A benchtop reactor grows carbon nanotubes on a chip that lies on an electrically heated plate. Design the plate.
- It carries one oxidised silicon chip, 20 x 20 mm, on its middle, and reaches any temperature from 400 to 800 °C.
- Supply: 10 V and 40 A at most, DC.
- Two clamps, 30 mm apart inside, each take the last 5 mm of an end. Their pockets together measure 40.2 x 25.2 mm, with 1.6 mm corner radii, and leave 2 mm of height for the plate.
- Current enters and leaves through metal leaves under the two ends. Each clamp presses with about 400 N.
- The heat should reach past the chip on both sides.
- Surroundings: vacuum down to 0.1 mbar, argon, ethanol vapour. No metal may touch the chip.
- Quantity: 30 a year.

The difficulty is the low voltage. A plain graphite plate of 40 x 25 x 2 mm has about 0.006 ohm between the clamps (10 µΩm x 30 mm / 50 mm²), and 40 A would give only 10 W. At 800 °C its two faces of 10 cm² lose about 115 W, at 75 kW/m² and an emissivity near 0.75.

Eight slots, cut in turn from opposite long edges, therefore make it a meander. They are 1.2 mm wide and 21.5 mm deep at a pitch of 4 mm, which leaves seven bars of 2.8 x 2 mm. The bars alone have 0.27 ohm (10 µΩm x 150 mm / 5.6 mm²); with the turns it is about 0.29. So 20 A holds 800 °C, and 10 V drives 35 A, within the supply's limit.

Each turn is 3.5 mm wide, more than a bar. The meander runs from clamp to clamp, 5 mm past the chip on both sides.

Graphite bears the heat and keeps metal off the chip. The chip lies across the slots, and its oxide insulates it from the bars; a bare chip conducts when hot and would bridge them. The plate is milled dry from sheet.

The part in CadQuery (millimetres):

```python
"""Heater plate."""

import cadquery as cq

HEATER_L, HEATER_W = 40, 25
HEATER_T, SLOT_W, SLOT_L, SLOT_PITCH, SLOTS = 2, 1.2, 21.5, 4, 8  # a meander from jaw to jaw, 0.29 ohm when hot
HEATER_CORNER = 1.5
SLOT_MOUTHS = [((k - (SLOTS - 1) / 2) * SLOT_PITCH, (-1) ** k * HEATER_W / 2) for k in range(SLOTS)]

result = (
    cq.Workplane("XY")
    .box(HEATER_L, HEATER_W, HEATER_T, centered=(True, True, False))
    .edges("|Z")
    .fillet(HEATER_CORNER)
    .faces(">Z")
    .workplane(origin=(0, 0, 0))
    .pushPoints(SLOT_MOUTHS)
    .slot2D(2 * SLOT_L, SLOT_W, 90)
    .cutThruAll()
)
```
